Each folding propeller blade of a spraying drone swings on one of these pins, 94 degrees either way. Taking the hub's top face as zero, the hub is 10 mm thick with a reamed 16 mm hole, and only 1.5 mm is free beneath it, inside a 22.5 mm hole in a cover sheet. Two bronze bushes of 16 mm bore run on the pin between 0 and 15, and a wave washer on them presses with 250 N. A clamp plate lies above them, its underside at 16, with a recess 16 across and 2 deep; an M10 x 20 bolt, its head seated at 21, must draw the plate hard onto the pin, so that it doesn't squeeze the blade. The blade pulls sideways at 7.5 with up to 11 kN. Spray and fertiliser reach the joint. Yearly need: 1,920.

The pull sets the material. If the clamp gave no support, 11 kN x 7.5 mm = 82 N m would bend the pin at the hub's face. With a 10 mm thread through it, the 15.95 mm section has 337 mm³, so the stress is about 245 MPa. Heat-treated 42CrMo4 carries that with ample reserve, and nickel plating protects it.

The pin is turned, tapped and parted from bar. Its lower 10 mm measures 16.04 for a press fit in the hub; above, it drops to 15.95 so that the bushes turn freely. A 22 mm flange, 1.2 thick, sits under the hub within the 1.5 mm gap and keeps the washer and the blade's lift from drawing the pin out. The bolt's tension doesn't reach it, but closes between the thread and the pin's top.

The top ends at 18, on the floor of the clamp's recess, so bolt tension goes through steel and not through the blade. The M10 thread is 20 deep, and the bolt engages 17 of it.

CAD program (CadQuery, mm):

```python
"""Blade pin, upright along z; the hub's top face, zero in the brief, lies at z = 121."""

import cadquery as cq

HUB_Z = 111
HUB_TOP = 121
CLAMP_Z = 137
PIVOT_D = 16
PIVOT_FLANGE = 22
PIVOT_FOOT = 109.8
PIVOT_TOP = CLAMP_Z + 2
BLADE_PIN_PROFILE = [(0, PIVOT_FOOT), (PIVOT_FLANGE / 2, PIVOT_FOOT), (PIVOT_FLANGE / 2, HUB_Z), (PIVOT_D / 2 + 0.02, HUB_Z), (PIVOT_D / 2 + 0.02, HUB_TOP - 0.5), (PIVOT_D / 2 - 0.025, HUB_TOP),
                     (PIVOT_D / 2 - 0.025, PIVOT_TOP - 0.5), (PIVOT_D / 2 - 0.5, PIVOT_TOP), (0, PIVOT_TOP)]
THREAD_D = 10
THREAD_PITCH = 1.5
THREAD_DEPTH = 20

result = (
    cq.Workplane("XZ")
    .polyline(BLADE_PIN_PROFILE)
    .close()
    .revolve(360, (0, 0, 0), (0, 1, 0))
    # the tap drill goes right through, below the tapped depth
    .faces(">Z")
    .workplane(origin=(0, 0, PIVOT_TOP))
    .cboreHole(THREAD_D - THREAD_PITCH, THREAD_D, THREAD_DEPTH)
)
```
